The panorama joint of a tripod head turns on this fixed ring. Heights are from its underside, which lies on a 60 mm platform. A 60 mm scale ring with a 38 mm bore rests on it at 4.5 mm and must be centred by it; three M4 screws from under the platform pass through this ring into blind threads in the scale ring, on a 24 mm radius. From above comes a brass gear wheel with a 19.95 mm hub; its underside runs at 7 mm, and its tooth roots are 34.75 mm across. A disc on the hub's lower end, 30 mm across and 2.5 mm thick, has its top at 2.65 mm and holds the wheel down with 0.05 mm of end play. The camera tips the joint with up to 4.5 N m, and 1,000 a year are required.

The ring is bearing, spacer and centring piece at once, so its faces and bore are turned from 6061 aluminium on one axis.

The 20 mm bore is reamed and masked when the rest is anodised, so the hub keeps 0.05 mm of play. It is 4.3 mm long, between a raised land on top and a recess below, 37 mm across and 2.7 mm deep, for the disc.

The land is 33 mm across, inside the wheel's tooth roots. Wheel on land and disc in recess take the tipping load over 16.5 + 15 mm, so 4.5 N m makes about 143 N. The end play of 0.05 mm allows 0.09 degrees of rock over that width.

A 37.96 mm spigot, 1 mm high, centres the scale ring. The 4.5 mm screw holes only clear the screws.

The model, in FreeCAD:

```python
"""Middle ring."""

from math import cos, radians, sin

import FreeCAD as App
import Part
from FreeCAD import Vector

SEAM = 0.2
PLAY, END_PLAY = 0.04, 0.05  # running fits: across; along, as set at assembly
CLEAR_M4 = 4.5
PAN_D = 60
PLATFORM_Z = 89
PLATFORM_T = 5.8
MIDDLE_T = 4.5
SCALE_T = 10
MIDDLE_Z = PLATFORM_Z + PLATFORM_T
SCALE_Z = MIDDLE_Z + MIDDLE_T
PAN_WORM_Z = SCALE_Z + SCALE_T / 2
PAN_ROOM_D = 38
PAN_WHEEL_W = 5
PAN_HUB_D = 20
PAN_LAND_D = 33
RETAINER_T = 2.5
RETAINER_TOP = MIDDLE_Z + RETAINER_T + 0.15
STACK_SCREWS = [(24 * cos(radians(a)), 24 * sin(radians(a))) for a in range(30, 360, 120)]

LAND_H = PAN_WORM_Z - PAN_WHEEL_W / 2 - MIDDLE_Z

disc = Part.makeCylinder(PAN_D / 2, MIDDLE_T)
disc = disc.makeChamfer(SEAM, [e for e in disc.Edges if isinstance(e.Curve, Part.Circle)])

ring = disc.multiFuse([
    Part.makeCylinder((PAN_ROOM_D - PLAY) / 2, MIDDLE_T + 1),
    Part.makeCylinder(PAN_LAND_D / 2, LAND_H),
])
ring = ring.cut(Part.makeCylinder(PAN_HUB_D / 2, LAND_H + 2, Vector(0, 0, -1)))
ring = ring.cut(Part.makeCylinder((PAN_ROOM_D - 1) / 2, RETAINER_TOP - MIDDLE_Z + END_PLAY))

screws = [Part.makeCylinder(CLEAR_M4 / 2, MIDDLE_T + 2, Vector(x, y, -1)) for x, y in STACK_SCREWS]

result = ring.cut(screws).removeSplitter()
Part.show(result)
```
